- This stack cools the outer part of a processor heatsink, where the ends of the heat pipes arrive. It carries off about 18 W.
- One design must serve all four quarters, simply turned or shifted.
- Datum: heatsink centre, x across, y along the airflow.
- Soldered to a flat frame that ends at x = 39. Duct roof 21.5 mm from the frame face.
- Inner neighbour: a long stack that closes its own last passage and ends at x = 23.35.
- Nut head, 8.6 mm across, at (34.5, 0).
- At (34.5, 49) either another such head or a plastic post guide, which reaches in to y = 44.0 near the frame.
- Air flows lengthwise and must not escape towards the roof.
- 200,000 a year.

The fins have to stop short of the hardware at both ends. They start at y = 6.5, 2.2 mm clear of the middle nut's head, and their feet end at 43.3, 0.7 mm clear of the post guide. Towards the roof side the end steps back to 40.5.

Eleven fins, 0.3 mm thick at 1.45 mm pitch, take up 14.8 mm and end at x = 38.15, inside the frame's edge. The passages are 1.15 mm wide. Tops and feet are folded over by one pitch, which roofs the passages and gives the solder a broad face over the pipe ends.

The last fin has no folds. Both outer faces of the stack are therefore plain, and it can stand either way round beside its neighbour, so one die makes all four.

The strip is aluminium 1050-H14, cut, folded and zipped in the die by two rows of tabs in the tops and two in the feet, then nickel-plated for solder.

CAD program (CadQuery, mm):

```python
"""Short fin stack.

x runs along the airflow from the heatsink's centre (the brief's y), y from the fin tops to the frame,
and z across, from the stack's inner face at the brief's x = 23.35.
"""

import cadquery as cq

FIN_H = 21
FIN_T = 0.3
FIN_PITCH = 1.45
FIN_R = 2.5
SHORT_FINS = 11
SHORT_W = (SHORT_FINS - 1) * FIN_PITCH + FIN_T
SHORT_START, SHORT_FOOT_END, SHORT_TOP_END, STEP_LOW, STEP_HIGH = 6.5, 43.3, 40.5, 10.8, 13.8
LOCK_INNER, LOCK_OUTER, LOCK_W, LOCK_H, LOCK_TAB = 12.7, 34, 1.8, 0.5, 1  # rows of tabs in tops and feet that zip each fin to the next; without their hooked tips

# A fin: its closed top lies on y = 0, its foot on y = FIN_H
plate = (
    cq.Workplane("XY")
    .polyline([
        (SHORT_START, 0),
        (SHORT_TOP_END, 0),
        (SHORT_TOP_END, STEP_LOW),
        (SHORT_FOOT_END, STEP_HIGH),
        (SHORT_FOOT_END, FIN_H),
        (SHORT_START, FIN_H),
    ])
    .close()
    .extrude(FIN_T)
    .edges("|Z and (not >Y)")
    .fillet(FIN_R)
)

# folded tops and feet
top = cq.Workplane("XY", origin=(SHORT_START + FIN_R, 0, 0)).box(
    SHORT_TOP_END - SHORT_START - 2 * FIN_R, FIN_T, SHORT_W, centered=False
)
foot = cq.Workplane("XY", origin=(SHORT_START, FIN_H - FIN_T, 0)).box(
    SHORT_FOOT_END - SHORT_START, FIN_T, SHORT_W, centered=False
)

stack = top.union(foot)
for i in range(SHORT_FINS):
    stack = stack.union(plate.translate((0, 0, i * FIN_PITCH)))

# Both are notched for the lock tabs
locks = (LOCK_INNER, LOCK_OUTER)
notches = (
    cq.Workplane("XY")
    .pushPoints([(u, v) for u in locks for v in (0, FIN_H)])
    .rect(LOCK_W, 2 * LOCK_H)
    .extrude(SHORT_W)
)
tabs = (
    cq.Workplane("XY")
    .pushPoints([(u, v) for u in locks for v in (LOCK_H + FIN_T / 2, FIN_H - LOCK_H - FIN_T / 2)])
    .rect(LOCK_TAB, FIN_T)
    .extrude(SHORT_W)
)

result = stack.cut(notches).union(tabs)
```
